A small car herds 38 mm table tennis balls over a dry indoor floor. This piece closes one side of its scoop and ties the front shell to the drive unit. Two are needed a year. Positions are from the floor under the axle.

- Drive unit, inner side: M4 threads 43 mm up, 16 ahead and 18 behind.
- Hood, inner side: M3 screws 46 up, at 71, 114 and 157 ahead.
- Skid: M3 screw 15 up, 114 ahead. Its sole's top is 1.5 up from 126 to 167 ahead, then rises at 30 degrees. A foot of the same height passes beneath from 104 to 126 ahead.
- A wheel hub, 18 mm across, turns on the axle 68 up and must pass above.
- Room: 11.5 mm outward to the hub's flange; 178 ahead to the front of the snout, a 1 mm sheet that slopes back from 53 up, at 52 degrees to the floor.
- The 1.6 kg car may tilt back 8 degrees about its axle, and bumps walls at 0.43 m/s.

All the screws pass straight through one flat wall, so a plain sheet does the job. I take 6 mm plywood, laser-cut, drilled in a jig and painted. A bump brings only ½ × 1.6 × 0.43² = 0.15 J, and the thickness leaves 5.5 mm to the hub's flange.

The top edge is 54 mm up, 5 mm below the hub. From 128 to 164 mm ahead the lower edge rests on the skid's sole, so the front load goes straight down and not through the screw. Behind that it steps up to 4.5 mm, which clears the skid's foot by 3 mm and is far too low for a ball. The lower front corner is cut away to clear the rising toe, and the upper one is bevelled to clear the sloping snout by 0.7 mm.

The tail is cut off obliquely from 10 to 30 mm behind the axle. With the car tilted back 8 degrees, the lowest corner there still has 3.7 mm under it. Holes are 4.5 mm for the M4 screws and 3.4 mm for the M3.

The model, in CadQuery:

```python
"""Cheek. Drawn flat, from the floor under the axle: x is the car's y, which runs to the rear, and y is its z, the height."""

import cadquery as cq

SHEET = 1.5
M3_HOLE = 3.4
M4_HOLE = 4.5
CASE_SCREWS = [(-16, 43), (18, 43), (18, 78)]  # y, z
CHEEK_T = 6
CHEEK_FRONT = -177
CHEEK_REAR = 30
CHEEK_TOP = 54
CHEEK_CLEAR = 4.5
SKID_REAR = -126
SKID_KNEE = -167
SKID_SCREW = (-114, 15)
HOOD_SCREW_YS, HOOD_SCREW_Z = (-71, -114, -157), 46  # all ahead of the wheels

cheek = (
    cq.Workplane("XY")
    .polyline([
        (CHEEK_FRONT, 10), (SKID_KNEE + 3, SHEET), (SKID_REAR - 2, SHEET), (SKID_REAR + 1, CHEEK_CLEAR), (CHEEK_REAR - 20, CHEEK_CLEAR), (CHEEK_REAR, 30),
        (CHEEK_REAR, CHEEK_TOP), (CHEEK_FRONT + 2, CHEEK_TOP), (CHEEK_FRONT, CHEEK_TOP - 2.5),
    ])
    .close()
    .pushPoints(CASE_SCREWS[:2])
    .circle(M4_HOLE / 2)
    .pushPoints([SKID_SCREW, *[(y, HOOD_SCREW_Z) for y in HOOD_SCREW_YS]])
    .circle(M3_HOLE / 2)
    .extrude(CHEEK_T)
)

result = cheek
```
